A robot's tool shaft is turned by a nut, and this pulley drives that nut by an HTD 5M belt, 15 mm wide, 2.93 times slower than a 15-tooth pinion, whose flanges guide the belt. Heights are from the nut's upper face: the nut is 43.5 mm across and has six M5 holes, 9 mm deep, on a 36 mm circle; the belt's middle lies at 2 mm, screw heads of the nut's bearing end at −8 mm, a housing's ring, 65 mm inside and 76 mm outside, begins at 12 mm and another pulley within it at 13.5 mm, the pocket round this pulley is 75 mm wide, and the 20 mm shaft passes up through the middle. Peak torque is 9 N m in both directions, the parts run dry under a cover, and 1,000 pulleys a year are wanted.

The ratio asks for 44 teeth, 68.9 mm across. With the belt on, that is 72.4 mm, so 1.3 mm stays free to the pocket's wall.

The pulley is cut from toothed bar in aluminium 6061-T6 and turned, which avoids cutting teeth. Its face is 17 mm, 1 mm wider than the belt at each side. It reaches from −6.5 to 10.5 mm and clears the parts below and above.

The lower side is bored 43.5 H7, 6.5 mm deep, and sits over the nut, so the teeth run true with the shaft. A 5 mm web then lies on the nut's face, with a 22 mm hole for the shaft and six 5.5 mm holes. M5 by 12 screws reach 7 mm into the nut. Their heads lie in a recess 47 mm wide and 5.5 mm deep, below the rim. At 9 N m the screw circle carries 9/0.018 = 500 N, which the clamped faces hold by friction.

The model, in CadQuery:

```python
"""Spline nut pulley. z = 0 is its lower face, 6.5 mm below the nut's upper face, and z points up.

SPLINE_FACE and the belt's z are heights in the robot's arm, from a level 12 mm above the nut's upper face.
"""

import math
import cadquery as cq

CLEAR = {2: 2.4, 3: 3.4, 4: 4.5, 5: 5.5, 6: 6.6, 8: 9}  # clearance holes
LEAD_IN = 0.5  # chamfer on pilots and seats
NUT_BODY = 43.5
SPLINE_NUT_PCD = 36
SPLINE_FACE = -12
SIX = range(0, 360, 60)
ROLL_BELT = dict(pitch=5, width=15, teeth=65, large=44, small=15, z=-10)
HTD = {5: dict(land=0.572, back=1.168, groove=(2.16, 1.52, 0.45), tooth=(2.06, 1.49, 0.43)),
       3: dict(land=0.381, back=0.85, groove=(1.28, 0.89, 0.28), tooth=(1.17, 0.87, 0.26))}
PULLEY_FACE = 17
PULLEY_BORE = 22
PULLEY_HEAD_ROOM = 5.5
SPLINE_RECESS = 47


def circle_of(pcd, angles, x=0):
    """Points on a bolt circle."""
    return [(x + pcd / 2 * math.cos(math.radians(a)), pcd / 2 * math.sin(math.radians(a))) for a in angles]


def pitch_radius(belt, wheel):
    return belt[wheel] * belt["pitch"] / (2 * math.pi)


def turned(*profile):
    """A profile of (radius, z) revolved about z."""
    return cq.Workplane("XZ").polyline(profile).close().revolve(360, (0, 0, 0), (0, 1, 0))


def pulley_diameter(belt, wheel):
    """Over the teeth."""
    return 2 * (pitch_radius(belt, wheel) - HTD[belt["pitch"]]["land"])


def pulley_teeth(belt, wheel):
    """A pulley's section: the belt maker's round HTD grooves, one toward +x, between lands with rounded edges."""
    tip, (depth, radius, edge) = pulley_diameter(belt, wheel) / 2, HTD[belt["pitch"]]["groove"]
    return (
        cq.Sketch()
        .circle(tip)
        .parray(tip - depth + radius, 0, 360, belt[wheel])
        .circle(radius, mode="s")
        .reset()
        .vertices()
        .fillet(edge)
        .reset()
    )


def nut_pulley_bore(seat, recess):
    """From the pulley's face on the nut inward: the pilot, the web and the room for the screws' heads; as (radius, z)."""
    return [(NUT_BODY / 2 + LEAD_IN, 0), (NUT_BODY / 2, LEAD_IN), (NUT_BODY / 2, seat), (PULLEY_BORE / 2, seat),
            (PULLEY_BORE / 2, PULLEY_FACE - PULLEY_HEAD_ROOM), (recess / 2, PULLEY_FACE - PULLEY_HEAD_ROOM), (recess / 2, PULLEY_FACE)]


SPLINE_PULLEY_SEAT = SPLINE_FACE - (ROLL_BELT["z"] - PULLEY_FACE / 2)
belt = ROLL_BELT
seat = SPLINE_PULLEY_SEAT
recess = SPLINE_RECESS
pcd = SPLINE_NUT_PCD

pulley = (
    cq.Workplane("XY")
    .placeSketch(pulley_teeth(belt, "large"))
    .extrude(PULLEY_FACE)
    .cut(turned((0, 0), *nut_pulley_bore(seat, recess), (0, PULLEY_FACE)))
    .pushPoints(circle_of(pcd, SIX))
    .circle(CLEAR[5] / 2)
    .cutThruAll()
)

result = pulley
```
